This tube stands on a microscope's photo port and carries a screw-in focusing cap with lens and camera. We need 1,500 a year. Heights are from the port's face.

- Port: 30 mm bore, 10 mm deep. A radial M5 screw with a 90 degree cone point, 4.7 mm below the face, must clamp the tube down at any angle and keep it hooked when eased.
- Cap: 47 mm across, underside at 66.3. M40 x 0.75 thread from 59.8 to 64.8; 37.91 mm pilot below it, down to 44.3. It travels 2.5 up, and 0.5 down to a stop on the tube.
- Lock screw: M3 x 6, radial at 50.8, 1.5 mm dog included. Its tip bears 17.5 mm from the axis with about 650 N; nothing may stick out.
- Light: a 21 mm beam; no glare.
- Camera: 10 N downwards.
- 5 to 40 °C, with under 0.1 mm change in height.

Height drift rules out acetal: over 35 K, 65.8 mm of it would grow about 0.25 mm, where aluminium grows 0.05. I turn the tube from 6061-T6 bar, which is lighter than steel, and anodise it black.

The spigot has two 29.95 mm lands. Between them a 45 degree cone narrows to a 26 mm neck. The side of the screw's point lies on this cone and pulls the barrel down; its tip reaches 1.4 mm inside the rim, so a full turn of easing does not free the tube.

Above, the bores step down from the open end, so one chucking can reach them all: 7 mm of thread, a relief, the 38 mm guide with 0.09 mm play, a 37 mm cavity and the 22 mm entry. The entry clears the beam by 0.5 mm a side, so it has 23 vee grooves against glare.

A 47 mm barrel matches the cap and leaves 4.5 mm of wall at the lock screw: nine turns of thread, with the screw's end flush.

The model, in CadQuery:

```python
"""Body. Z = 0 is the spigot's lower end; the port's face, the brief's zero, is at Z = SPIGOT_H, 8 mm up."""

import cadquery as cq

EDGE = 0.2  # edge break
LEAD_IN = 0.5  # chamfer at the start of a thread or a fit
RELIEF_W, RELIEF_OVER = 1.5, 0.4  # thread reliefs: width, and diameter over an inside thread
GROOVE_PITCH, GROOVE_DEPTH = 0.5, 0.2  # 90 degree vees against stray light
CAP_THREAD = 40
LOCK_THREAD = 3
BODY_D, BARREL_H = 47, 65.8
SPIGOT_D, SPIGOT_H = 29.95, 8  # ring dovetail for the P95 port
RIM_H, NECK_D, NECK_W = 1.9, 26, 1
NECK_Z = RIM_H + (SPIGOT_D - NECK_D) / 2  # a 45 degree cone, on which the side of the screw's 90 degree point lies
LAND_Z = NECK_Z + NECK_W
BODY_H = SPIGOT_H + BARREL_H
ENTRY_D, ENTRY_GROOVES, CAVITY_D, FLOOR_Z = 22, 23, 37, 12
GUIDE_D, GUIDE_Z = 38, BODY_H - 23  # centres the cap's pilot
CAP_THREAD_Z, LOCK_Z = BODY_H - 7, BODY_H - 15


def vees(d, mouth, way, count):
    """The section of the stray-light grooves that run up (way 1) or down (-1) a bore from its mouth."""
    points = []
    for k in range(count):
        z = mouth + way * (k + 1) * GROOVE_PITCH
        points += [
            (d / 2, z - way * GROOVE_DEPTH),
            (d / 2 + GROOVE_DEPTH, z),
            (d / 2, z + way * GROOVE_DEPTH),
        ]
    return points


def turned(points):
    """A solid of revolution about Z from its (radius, height) section."""
    return cq.Workplane("XZ").polyline(points).close().revolve(360, (0, 0, 0), (0, 1, 0))


# Dovetail: rim, clamping cone, neck and upper land; then the barrel
body = turned([
    (0, 0),
    (SPIGOT_D / 2 - LEAD_IN, 0),
    (SPIGOT_D / 2, LEAD_IN),
    (SPIGOT_D / 2, RIM_H),
    (NECK_D / 2, NECK_Z),
    (NECK_D / 2, LAND_Z),
    (SPIGOT_D / 2 - LEAD_IN, LAND_Z),
    (SPIGOT_D / 2, LAND_Z + LEAD_IN),
    (SPIGOT_D / 2, SPIGOT_H),
    (BODY_D / 2 - EDGE, SPIGOT_H),
    (BODY_D / 2, SPIGOT_H + EDGE),
    (BODY_D / 2, BODY_H - EDGE),
    (BODY_D / 2 - EDGE, BODY_H),
    (0, BODY_H),
])

# Grooved entry, cavity, guide, and the focusing thread with its relief
relief_z = CAP_THREAD_Z - RELIEF_W
relief_d = CAP_THREAD + RELIEF_OVER
body = body.cut(turned([
    (0, 0),
    (ENTRY_D / 2 + EDGE, 0),
    (ENTRY_D / 2, EDGE),
    *vees(ENTRY_D, 0, 1, ENTRY_GROOVES),
    (ENTRY_D / 2, FLOOR_Z),
    (CAVITY_D / 2, FLOOR_Z),
    (CAVITY_D / 2, GUIDE_Z),
    (GUIDE_D / 2, GUIDE_Z),
    (GUIDE_D / 2, relief_z - LEAD_IN),
    (GUIDE_D / 2 + LEAD_IN, relief_z),
    (relief_d / 2, relief_z),
    (relief_d / 2, CAP_THREAD_Z),
    (CAP_THREAD / 2, CAP_THREAD_Z),
    (CAP_THREAD / 2, BODY_H),
    (0, BODY_H),
]))

# Tapped hole for the lock screw
body = body.cut(
    cq.Workplane("ZX", origin=(0, 0, LOCK_Z)).circle(LOCK_THREAD / 2).extrude(BODY_D)
)

result = body
```
